Two blades of a pair of garden snips turn on this screw. Take the face under its head as datum.

Below it come two hardened steel blades, each 1.8 mm thick with a 4.0 mm reamed hole. A curved spring washer with a 3.2 mm bore follows, from 3.6 to 4.0 mm, and then a standard M3 locking nut, 4 mm high. The head sits in a round well, 6.4 mm across and 3.7 mm deep, and must not stand out of it.

A cut loads the joint sideways with 190 N; the washer pulls with about 19 N. The blades swing 41 degrees each stroke, 100,000 times, and their drag must not work the nut loose. The owner resets the tension with an ordinary screwdriver and a socket. The end may reach 10 mm below the datum. Rain and sap get in. Yearly need: 200,000.

Both blades should turn on smooth metal, not on a thread, so the screw has a plain 3.9 mm shank with 0.1 mm of play in the holes. It grips neither blade, so drag on the shank turns screw and nut together. The nut's locking insert holds against the small drag under the nut.

The shank keeps its full diameter for 3.3 mm: all of the first blade and 1.5 mm of the second. Bearing pressure is 190 / (3.9 x 1.5) = 32 MPa. It ends at 3.4 mm, short of the blades' 3.6 mm, so the washer presses on the blade and not on the shoulder.

The M3 end runs to 8.5 mm and passes right through the nut, which ends at 8.0 mm, so the locking insert is fully engaged.

The head is 6 mm across and 3.2 mm high, 0.5 mm below the rim of the well. A no. 2 cross recess, 1.8 mm deep, takes a common screwdriver.

The material is 304 stainless for rain and sap. Cold heading and thread rolling suit the shape and the quantity.

The part in CadQuery (millimetres):

```python
"""Pivot screw."""

import math

import cadquery as cq

HEAD_D = 6
DOME_R = 2.2
CROSS_SPAN = 4.2
CROSS_W = 1
HEAD_H, HEAD_RIM, CROSS_DEPTH, CROSS_POINT = 3.2, 2, 1.8, 0.5
PIVOT_D, PIVOT_PLAY = 4, 0.1  # the holes are reamed
SHANK_D, SHANK_L, SHANK_STEP, SCREW_L = PIVOT_D - PIVOT_PLAY, 3.4, 0.1, 8.5  # both blades turn on the plain shank
THREAD_D = 3
CHAMFER = 0.3


def turned(point, angle):
    x, y = point
    c, s = math.cos(math.radians(angle)), math.sin(math.radians(angle))
    return (x * c - y * s, x * s + y * c)


def cross():
    """Outline of the no. 2 cross recess."""
    arm = [(CROSS_SPAN / 2, -CROSS_W / 2), (CROSS_SPAN / 2, CROSS_W / 2), (CROSS_W, CROSS_W / 2), (CROSS_W / 2, CROSS_W)]
    return [turned(p, 90 * k) for k in range(4) for p in arm]


def shank(r):
    """Half section of the screw from its tip to under its head, with the threaded end at radius r."""
    return [(0, -SCREW_L), (r - CHAMFER, -SCREW_L), (r, CHAMFER - SCREW_L), (r, -SHANK_L), (SHANK_D / 2, SHANK_STEP - SHANK_L), (SHANK_D / 2, 0)]


floor = HEAD_H - CROSS_DEPTH
screw = (
    cq.Workplane("XZ")
    .polyline([(CROSS_W, HEAD_H), (CROSS_W, floor), (0, floor - CROSS_POINT), *shank(THREAD_D / 2), (HEAD_D / 2, 0), (HEAD_D / 2, HEAD_RIM)])
    .radiusArc((CROSS_W, HEAD_H), -DOME_R)
    .close()
    .revolve(360, (0, 0, 0), (0, 1, 0))
)

# the arms of the recess have flat floors
recess = cq.Workplane("XY", origin=(0, 0, floor)).polyline(cross()).close().extrude(HEAD_H)

result = screw.cut(recess)
```
